A cabinet door is stopped by a flat steel link with a slot. I need what the slot runs on.

It goes over an M5 stud that stands 14.5 mm out of a 1.5 mm sheet sill. The link is 2 thick with a slot 8.4 wide. It must slide and swing freely, and its underside has to run 4.2 above the sill to clear the door's flange. On top go a washer, 15 across and 1.2 thick, and a lock nut 6.2 high, which has to be done up tight. When someone leans on the open door, the slot's end presses on your part with about 400 N. Two doors per machine, so 240 a year, opened for service only.

The nut must be tight and the link loose. So the part takes the nut's force itself: a stepped bush with a journal 8 across and 2.4 long, 0.4 more than the link's thickness. In the 8.4 slot it has 0.4 play.

Below the journal a collar 4.2 high sets the link's level. It is 14 across because of the 400 N. That force acts 5.2 mm above the sill, and on a bare M5 stud, with about 6.8 mm³ at the root, it would give some 300 MPa. Clamped flat on the sill, the wide collar takes the tilt.

With washer and nut the stack is 14 high and fits the stud. On the journal the link presses with 400 / (8 x 2) = 25 MPa.

It is turned from 303 bar, bored 5.2, parted off and tumbled. Stainless needs no coating that the sliding link would wear away.

The model, in CadQuery:

```python
"""Sill bush."""

import cadquery as cq

SILL_H = 47
STAY_Z = SILL_H + 4.2
STAY_PIN = 8
STAY_JOURNAL = 2.4


def turned(profile):
    """Revolves (diameter, height) corners about the Z axis."""
    return (
        cq.Workplane("XZ")
        .polyline([(d / 2, z) for d, z in profile])
        .close()
        .revolve(360, (0, 0, 0), (0, 1, 0))
    )


def stay_bush(collar):
    """Origin: under the stay."""
    return turned([(5.2, -collar), (14, -collar), (14, 0), (STAY_PIN, 0), (STAY_PIN, STAY_JOURNAL - 0.3), (STAY_PIN - 0.6, STAY_JOURNAL), (5.2, STAY_JOURNAL)])


result = stay_bush(STAY_Z - SILL_H)
```
